- Sits on a servo motor's shaft and turns the large wheel of a robot's waist drive.
- Datum: the motor's flange face. Shaft 19 mm, from a shoulder at 10 mm to its end at 35 mm, with an M6 thread in the end.
- Key 6 × 6 × 20 mm, sunk 3.5 mm, from 13 to 33 mm.
- Mating wheel: module 1.5, 103 teeth, 20°, lying from 20 to 36 mm; centre distance 97.5 mm.
- A 28 mm washer and an M6 screw hold the pinion from the shaft's end.
- The room is 92 mm across, with its floor at 44 mm and a 36 mm well for the screw's head down to 50 mm.
- Peak 11 N m in both directions, up to 3,600 rpm, in grease.
- Needed: 400 a year.

With 103 teeth on the wheel and 97.5 mm between centres, the pinion gets 27 teeth. I make them 18 mm wide, from 19 to 37 mm, so they overlap the wheel by 1 mm at each side and small errors in height don't shorten the contact.

The teeth sit at the free end. Behind them a plain hub, 32 mm across, reaches back to the shaft's shoulder. The whole piece is 27 mm long and stands 2 mm past the shaft's end, so the washer presses on the pinion and not on the shaft.

At 11 N m the key carries 11 / 0.0095 = 1,160 N. On 14 mm of straight flank, 2.5 mm high, that is 33 MPa. Over the keyway's corners 3.3 mm of hub remains, and about 6 mm under the teeth.

The small wheel's teeth meet most often, so it is 16MnCr5, turned, hobbed and case-hardened, with a shallow case to limit warping.

The part in FreeCAD (millimetres):

```python
"""Waist pinion. z = 0 is its toothed end, 37 mm from the motor's flange face, and +z runs back toward the motor."""

import math
import FreeCAD as App
import Part
from FreeCAD import Vector


def polar(radius, angle):
    return radius * math.cos(math.radians(angle)), radius * math.sin(math.radians(angle))


LEAD = 0.5

# AC servo motor 130 mm
SHAFT = 19
SHAFT_OUT = 35
SHOULDER = 10

# DIN 6885 A: square, sunk so far into its shaft
KEY_WIDE = 6
KEY_SUNK = 3.5
KEY_HEADROOM = 0.3

# J1 pinion
MODULE = 1.5
TEETH = 27
GEAR_WIDE = 18
PRESSURE_ANGLE = 20
BACKLASH = 0.06
J1_PINION_HUB = 32
PINION_PROUD = 2


def spur_gaps():
    """The gaps between involute teeth; one tooth is centred on +x."""
    pitch, pressure, step = MODULE * TEETH / 2, math.radians(PRESSURE_ANGLE), 360 / TEETH
    base, radii = pitch * math.cos(pressure), (pitch - 1.25 * MODULE, pitch, pitch + 1.1 * MODULE)

    def half_gap(r):
        slant = math.acos(min(base / r, 1))
        return math.degrees((math.pi * MODULE / 2 + BACKLASH) / (2 * pitch) - math.tan(pressure) + pressure + math.tan(slant) - slant)

    right, left = ([Vector(*polar(r, side * half_gap(r)), 0) for r in radii] for side in (-1, 1))
    wire = Part.Wire([
        Part.Arc(*right).toShape(),
        Part.LineSegment(right[-1], left[-1]).toShape(),
        Part.Arc(*left[::-1]).toShape(),
        Part.LineSegment(left[0], right[0]).toShape(),
    ])
    gap = Part.Face(wire).extrude(Vector(0, 0, GEAR_WIDE))
    return [gap.rotated(Vector(0, 0, 0), Vector(0, 0, 1), (k + 0.5) * step) for k in range(TEETH)]


tip = MODULE * (TEETH + 2) / 2
bore = SHAFT / 2
hub = J1_PINION_HUB / 2
end = SHAFT_OUT + PINION_PROUD - SHOULDER

# Half section of (radius, z), revolved about z
section = [
    (bore + LEAD, 0),
    (tip, 0),
    (tip, GEAR_WIDE),
    (hub, GEAR_WIDE),
    (hub, end - LEAD),
    (hub - LEAD, end),
    (bore + LEAD, end),
    (bore, end - LEAD),
    (bore, LEAD),
]
points = [Vector(r, 0, z) for r, z in section]
profile = Part.Face(Part.makePolygon(points + points[:1]))
wheel = profile.revolve(Vector(0, 0, 0), Vector(0, 0, 1), 360)

# From the axis to the roof of a hub's keyway
keyway_depth = SHAFT / 2 - KEY_SUNK + KEY_WIDE + KEY_HEADROOM
hub_keyway = Part.makeBox(keyway_depth, KEY_WIDE, end, Vector(0, -KEY_WIDE / 2, 0))

wheel = wheel.cut(hub_keyway)
wheel = wheel.cut(spur_gaps()).removeSplitter()

result = wheel
Part.show(result)
```
